Operators watch the rollers through the guard doors, and this is the pane. Datum: the middle of the door frame's opening, which is 575 wide and 1,051 high.

All four frame members have a groove 8.2 wide and 8 deep facing the opening. A rubber channel for 5 mm sheet lines it. The frame is screwed together round the pane.

The pane must stay clear under daily wiping with neutral detergent. A wiping hand may press on it with about 50 N. Room temperature varies by 20 degrees at most, transport included. We need 48 a year, and the shop can cut sheet by laser but has no mould or oven for plastics.

Cast acrylic, 5 mm thick, fits the rubber channel. It cuts by laser with a clean edge, whereas polycarbonate would char and scratches more easily under a cloth.

The size is 588 x 1,064 mm: each edge goes 6.5 mm into the 8 mm groove. The other 1.5 mm is rubber. Over 20 degrees the long side grows by 1,064 x 0.00007 x 20 = 1.5 mm, or 0.75 at each end, which the rubber takes.

A 50 N push in the middle bows the pane by roughly 7 mm. That draws its edges in by only a fraction of a millimetre, so it stays in the grooves.

It has no holes, where acrylic tends to crack, and the corners are square, because the frame closes round it.

CAD program (CadQuery, mm):

```python
"""Door pane."""

import cadquery as cq

CELL = 30
POST = 2 * CELL
FRAME_L = 1380
FRAME_Z = 115
FRAME_H = 1850
WAIST_Z = 760
TOP_Z = FRAME_Z + FRAME_H
LONG_RAIL = FRAME_L - 2 * POST
HEAD_Z = TOP_Z - CELL
GUARD_H = HEAD_Z - WAIST_Z - POST
PANEL_T = 5
PANEL_PLAY = 1.5
DOOR_GAP = 2
EDGE_W = 30
MEETING_W = 22
GROOVE_DEEP = 8
DOOR_OUT, PANE_IN = LONG_RAIL / 2 - DOOR_GAP, GROOVE_DEEP - PANEL_PLAY
UPPER_DOOR_W, UPPER_DOOR_H = DOOR_OUT - DOOR_GAP / 2, GUARD_H - 2 * DOOR_GAP

UPPER_RAIL = UPPER_DOOR_W - EDGE_W - MEETING_W
UPPER_LIGHT = (UPPER_RAIL, UPPER_DOOR_H - 2 * EDGE_W)

result = (
    cq.Workplane("XY")
    .rect(*[v + 2 * PANE_IN for v in UPPER_LIGHT])
    .extrude(PANEL_T)
)
```
